This part holds a ducted propeller under the flat stern of a moulded polyethylene hull, always under water. 100 are needed a year.

Datum: midway between the hull's two threads, on its underside; y forward.
- Hull: M5 threads at y = -70 and y = 70. Moulding shrinkage changes their spacing by up to 2 mm.
- Propeller duct: a flat pad with four M3 threads, 6 mm deep, on a 19 mm square centred at y = -14.5. The propeller's axis lies 50 mm below the pad.
- The hull must lie flat on the part.
- Thrust: 49 N, ahead or astern.
- River and brackish water, with silt and weed.
- The duct must come off the hull with two screws.

The duct's four threads and the hull's two do not line up, so a plate between them has to carry both patterns. I mill it from 7 mm acetal, which neither corrodes nor swells much in water and sits between steel screws without a galvanic couple.

The axis is 57 mm below the hull, so 49 N gives 2.8 N·m. Across the two countersinks about 26 mm of width is left, and the stress is 13 MPa at most, well within acetal.

The duct's screws go in from above before mounting. Their heads are countersunk, so the hull can lie flat. The aft hull hole is round and fixes the position; the forward one is a slot with 2 mm of travel each way for the shrinkage.

The outline is 42 mm wide in the middle and tapers to rounded ends, about 159 mm overall. That leaves material round the pad and little for weed to catch on.

The part in FreeCAD (millimetres):

```python
"""Thruster bracket."""

import math

import FreeCAD as App
import Part
from FreeCAD import Vector

CLEAR = {3: 3.4, 4: 4.5, 5: 5.5, 6: 6.6, 8: 9}  # clearance holes by screw size
SINK = {3: 6.8, 4: 9}  # countersinks for ISO 10642
THRUSTER_INSERT_Y, SHRINK_SLOT = (22, 162), 4  # the slot takes up the hull's shrinkage
THRUSTER_Y = 114
MOUNT_T = 7
MOUNT = (42, 164)
PAD_S, PAD_PITCH = 36.5, 19  # four M3 on a 19 mm square


def corners(width, length):
    return [(sx * width / 2, sy * length / 2) for sx, sy in ((-1, -1), (1, -1), (1, 1), (-1, 1))]


def pad_holes():
    return [(x, PAD_S + s) for x, s in corners(PAD_PITCH, PAD_PITCH)]


def mount_holes():
    """In the thruster bracket: the nozzle's four screws, and the two into the hull."""
    middle = sum(THRUSTER_INSERT_Y) / 2
    return [(x, THRUSTER_Y - s - middle) for x, s in pad_holes()], [(0, y - middle) for y in THRUSTER_INSERT_Y]


def arc(*points):
    return Part.Arc(*[Vector(x, y, 0) for x, y in points]).toShape()


pad, hull = mount_holes()
down = Vector(0, 0, -1)

half, tip, end = MOUNT[0] / 2, 9, MOUNT[1] / 2 - 9
# the end arcs are tangent to the flanks, so their centres lie on the flanks' radii
flank_r = (end**2 + (half - tip) ** 2) / (2 * (half - tip))
flank_x = half - flank_r
tip_y = end * -flank_x / (tip - flank_x)
top = tip_y + math.hypot(tip, end - tip_y)
outline = Part.Wire([
    arc((tip, -end), (half, 0), (tip, end)),
    arc((tip, end), (0, top), (-tip, end)),
    arc((-tip, end), (-half, 0), (-tip, -end)),
    arc((-tip, -end), (0, -top), (tip, -end)),
])
bracket = Part.Face(outline).extrude(down * MOUNT_T)

for x, y in pad:
    at = Vector(x, y, 0)
    bracket = bracket.cut(Part.makeCylinder(CLEAR[3] / 2, MOUNT_T, at, down))
    # 90 degree countersink
    bracket = bracket.cut(Part.makeCone(SINK[3] / 2, 0, SINK[3] / 2, at, down))

bracket = bracket.cut(Part.makeCylinder(CLEAR[5] / 2, MOUNT_T, Vector(*hull[0], 0), down))

x, y = hull[1]
r = CLEAR[5] / 2
low, high = y - SHRINK_SLOT / 2, y + SHRINK_SLOT / 2
slot = Part.Wire([
    Part.LineSegment(Vector(x + r, low, 0), Vector(x + r, high, 0)).toShape(),
    arc((x + r, high), (x, high + r), (x - r, high)),
    Part.LineSegment(Vector(x - r, high, 0), Vector(x - r, low, 0)).toShape(),
    arc((x - r, low), (x, low - r), (x + r, low)),
])
bracket = bracket.cut(Part.Face(slot).extrude(down * MOUNT_T))

result = bracket
Part.show(result)
```
